Design the wheel that drives the robot's wrist roll, and that also houses the bearings of the next drive inside it. Zero is the rear face of its teeth; distances run forward.

Pinion: 40 teeth, module 2, axis 110 mm away, 0 to 19. The wheel is carried by two bearings, 65 x 90 x 13 from 28 and 60 x 85 x 13 from 70. Inside it sit the outer rings of a 68 mm bearing, 0 to 12, and a 52 mm one, 43 to 50. A hub 44 mm across turns between those two.

A hollow shaft comes in from the front, with a 46-tooth spline of module 1 from 57 to 74. A spring pushes the 68 mm ring forward with 250 N, which must pass on to the 65 mm bearing.

Another gear ends at -3, and the case wall stands at 25 beyond a 100 mm opening. Peak torque is 37 N m, at 1,960 rpm, in grease. 1,000 a year.

The centre distance gives 70 teeth, 144 mm across the tips. Everything else is one stepped sleeve, so that all four bearing seats share an axis.

Outside, a 73 mm collar ends at 28 and bears on the 65 mm bearing. The sleeve then steps to 64 and 60 mm, so each bearing slides freely to its own seat. Inside, the 68 mm seat ends in a shoulder at 12, which takes the spring's push. The 52 mm seat is 0.5 mm deeper than its bearing, so only one ring locates. Between them the bore is 54 mm and clears the turning hub by 5 mm a side. The thinnest wall, just ahead of the 65 mm seat, is 5 mm.

The spline runs from 55 to the front end at 85, with a relief behind it for the broach.

I turn, broach and hob it from tempered 42CrMo4, grind the bearing seats and nitride it. A quench would move so thin a sleeve.

The model, in build123d:

```python
"""Roll wheel. z runs forward from the elbow's axis, and the brief's zero, the rear face of the teeth, lies at z = 143."""

import math
from build123d import *

TIGHT = 0.012  # interference of a bearing's inner ring, and play of an outer one, on the diameter
LEAD = 0.5  # lead-in chamfer
WAYS = {"+X": (1, 0, 0), "-X": (-1, 0, 0), "+Y": (0, 1, 0), "-Y": (0, -1, 0), "+Z": (0, 0, 1), "-Z": (0, 0, -1)}


def polar(r, angle):
    return r * math.cos(math.radians(angle)), r * math.sin(math.radians(angle))


def evenly(count, first=0):
    return [first + 360 * k / count for k in range(count)]


def corners(points):
    """The points that an outline passes at each corner (u, v, size): one if sharp, two for a chamfer (size < 0), three for a radius."""
    passed = []
    for before, (u, v, *size), after in zip(points[-1:] + points, points, points[1:] + points[:1]):
        here, size = Vector(u, v), size[0] if size else 0
        back, on = ((Vector(*p[:2]) - here).normalized() for p in (before, after))
        half = math.radians(back.get_angle(on)) / 2
        if size > 0:
            passed.append((here + back * (size / math.tan(half)), here + (back + on).normalized() * (size / math.sin(half) - size), here + on * (size / math.tan(half))))
        else:
            passed.append((here - back * size, here - on * size) if size else (here,))
    return passed


def outline(points):
    """A sketch from the corners of its outline."""
    passed = corners(points)
    with BuildSketch() as flat:
        with BuildLine():
            for corner, following in zip(passed, passed[1:] + passed[:1]):
                if len(corner) > 1:
                    ThreePointArc(*corner) if len(corner) == 3 else Line(*corner)
                if (following[0] - corner[-1]).length > 1e-6:
                    Line(corner[-1], following[0])
        make_face()
    return flat.sketch


def slab(axis, shape, start, end, edge=0, draft=0):
    """An outline in (y, z), (x, z) or (x, y), extruded along X, Y or Z. With draft it narrows toward its end, and only that end's edge is rounded."""
    plane = {"X": Plane.YZ.offset(start), "Y": Plane.XZ.offset(-start), "Z": Plane.XY.offset(start)}[axis]
    way = Vector(WAYS["+" + axis]) * math.copysign(1, end - start)
    face = (plane * (outline(shape) if isinstance(shape, list) else shape)).face()
    with BuildPart() as part:
        extrude(face if face.normal_at().dot(way) > 0 else -face, abs(end - start), taper=draft)
        if edge:
            ends = part.edges().group_by(Axis((0, 0, 0), way))
            fillet(ends[-1] if draft else ends[0] + ends[-1], edge)
    return part.part


def turned(profile, at=Location()):
    """A profile in (radius, height), revolved about the frame's z."""
    with BuildPart() as part:
        revolve(Plane.XZ * outline(profile), Axis.Z)
    return at * part.part


def cut(*tools):
    add([solid for tool in tools for solid in tool.solids()], mode=Mode.SUBTRACT)


WRIST_MODULE, WRIST_TEETH = 2, {"roll": (40, 70), "bend": (40, 70), "twist": (46, 54)}  # pinion, wheel
SPLINE_MODULE, SPLINE_TEETH = 1, {"roll": 46, "bend": 32, "twist": 14}
SPLINE_HUB_L = 30
SPLINE_PLAY = 0.02
PRESSURE_ANGLE = 20
BACKLASH = {2: 0.07, 3: 0.09}  # by module, off each gear's teeth: 0.14 and 0.18 a mesh, where ISO/TR 10064-2 asks 0.12 and 0.15


def half_gap(module, teeth, backlash, radius):
    """Degrees from the middle of a tooth gap to its involute."""
    r, angle = module * teeth / 2, math.radians(PRESSURE_ANGLE)
    pressure = math.acos(min(r * math.cos(angle) / radius, 1))
    return math.degrees((math.pi * module / 2 + backlash) / (2 * r) - math.tan(angle) + angle + math.tan(pressure) - pressure)


def gap_points(module, teeth, backlash):
    """One side of a tooth gap that lies on +x: the middle of its root, its foot, and three points of the involute, the last just outside the tips."""
    r = module * teeth / 2
    root, tip = r - 1.25 * module, r + 1.2 * module
    start = max(r * math.cos(math.radians(PRESSURE_ANGLE)), root + 0.45 * module)
    return (root, 0), *(polar(radius, half_gap(module, teeth, backlash, radius)) for radius in (root + 0.3 * module, start, (start + tip) / 2 - 0.1 * module, tip))


def tooth_gaps(module, teeth, start, end, backlash=None):
    """What the hob takes from a spur gear or a spline; one gap lies on +x."""
    root, foot, *flank = gap_points(module, teeth, backlash or BACKLASH[module])
    foot, below = (foot[0], foot[1] - 0.025 * module), lambda point: (point[0], -point[1])
    with BuildSketch() as gap:
        with BuildLine():
            heel = (root[0] + 0.06 * module, 0.7 * foot[1])
            Spline(below(flank[0]), below(foot), below(heel), root, heel, foot, flank[0])
            ThreePointArc(*flank)
            ThreePointArc(*map(below, flank))
            Line(flank[-1], below(flank[-1]))
        make_face()
    tool = slab("Z", gap.sketch, start - 0.01, end + 0.01).solid()
    return [Rot(0, 0, angle) * tool for angle in evenly(teeth)]


def tip_r(module, teeth):
    return module * (teeth / 2 + 1)


def spline_hole(teeth):
    """Corners of the broached hole for a spline, with a tooth on +x."""
    first, last, facets = spline_bore(teeth) / 2 + 0.05, SPLINE_MODULE * (teeth / 2 + 1.2), round(22 / math.sqrt(teeth))
    side = [(r, half_gap(SPLINE_MODULE, teeth, -1.5 * SPLINE_PLAY, r)) for r in (first + (last - first) * k / facets for k in range(facets + 1))]
    return [polar(r, angle + way * lean) for angle in evenly(teeth) for way, points in ((-1, side[::-1]), (1, side)) for r, lean in points]


def spline_bore(teeth):
    """The hole that the broach starts from."""
    return SPLINE_MODULE * (teeth - 1.6)


BEARINGS = {"6002": (15, 32, 9), "6703": (17, 23, 4), "6905": (25, 42, 9), "6808": (40, 52, 7), "6909": (45, 68, 12), "6910": (50, 72, 12), "6912": (60, 85, 13), "6913": (65, 90, 13)}
CASE_BACK_X = 88
WHEEL_BEARINGS_X = {"6913": 171, "6912": 213}  # the roll wheel's, in the housing and in the forearm's spigot
GEAR_PLANES = {"twist": (100, 118), "bend": (121, 140), "roll": (143, 162)}
PLATE_BEARING_X = CASE_BACK_X - BEARINGS["6905"][2]  # it slides in the plate, and a wave spring presses it and all three wheels forward, with more than they and their shafts weigh
WHEEL_SPLINES = {"twist": 100, "bend": 163, "roll": 198}  # where each begins
WHEEL_JOURNALS = {"twist": [("6905", PLATE_BEARING_X), ("6905", GEAR_PLANES["bend"][0])], "bend": [("6909", GEAR_PLANES["roll"][0]), ("6808", 186)], "roll": list(WHEEL_BEARINGS_X.items())}  # bearing, and where it begins
WHEEL_BORES = {"twist": [], "bend": WHEEL_JOURNALS["twist"][1:], "roll": WHEEL_JOURNALS["bend"]}


def wheel_seats(axis):
    """A wheel's bearing seats: diameter, from, to, and whether it is a bore. The inner rings are pressed on, and the outer ones slide in."""
    journals = [(BEARINGS[number][0] + TIGHT, x, x + BEARINGS[number][2], False) for number, x in WHEEL_JOURNALS[axis]]
    return journals + [(BEARINGS[number][1] + TIGHT, x, x + BEARINGS[number][2] + 0.5 * k, True) for k, (number, x) in enumerate(WHEEL_BORES[axis])]


def wheel_profile(axis):
    (back, front), spline, bore, tip = GEAR_PLANES[axis], WHEEL_SPLINES[axis], spline_bore(SPLINE_TEETH[axis]) / 2, tip_r(WRIST_MODULE, WRIST_TEETH[axis][1])
    (d, start, end, _), (nose, first, last, _), *bores = wheel_seats(axis)
    if axis == "twist":
        return [(tip, back), (tip, front), (15, front, 1), (15, first), (nose / 2, first), (nose / 2, last, -LEAD), (bore, last, -LEAD), (bore, spline), (8.5, spline), (8.5, start), (d / 2, start, -LEAD), (d / 2, end), (15, end), (15, back, 1)]
    collar, hub, mouth = d / 2 + 4, d / 2 - 0.5, spline + SPLINE_HUB_L
    outer = [(tip, back), (tip, front), (collar, front, 1), (collar, start), (d / 2, start), (d / 2, end), (hub, end), (hub, first), (nose / 2, first), (nose / 2, mouth, -LEAD), (bore, mouth, -LEAD), (bore, spline)]
    relief, inner = bore + 2.6, []  # the relief lets the broach run out
    for (seat, near, far, _), behind in zip(bores[::-1], (relief, bores[-1][0] / 2 + 1)):
        inner += [(behind, far), (seat / 2, far), (seat / 2, near, -LEAD)] + [(seat / 2 + 1, near)] * (near > back)
    return [*outer, (relief, spline), *inner]


axis = "roll"

with BuildPart() as gear:
    add(turned(wheel_profile(axis)))
    cut(*tooth_gaps(WRIST_MODULE, WRIST_TEETH[axis][1], *GEAR_PLANES[axis]))
    cut(slab("Z", spline_hole(SPLINE_TEETH[axis]), WHEEL_SPLINES[axis], WHEEL_SPLINES[axis] + SPLINE_HUB_L))

result = gear.part
```
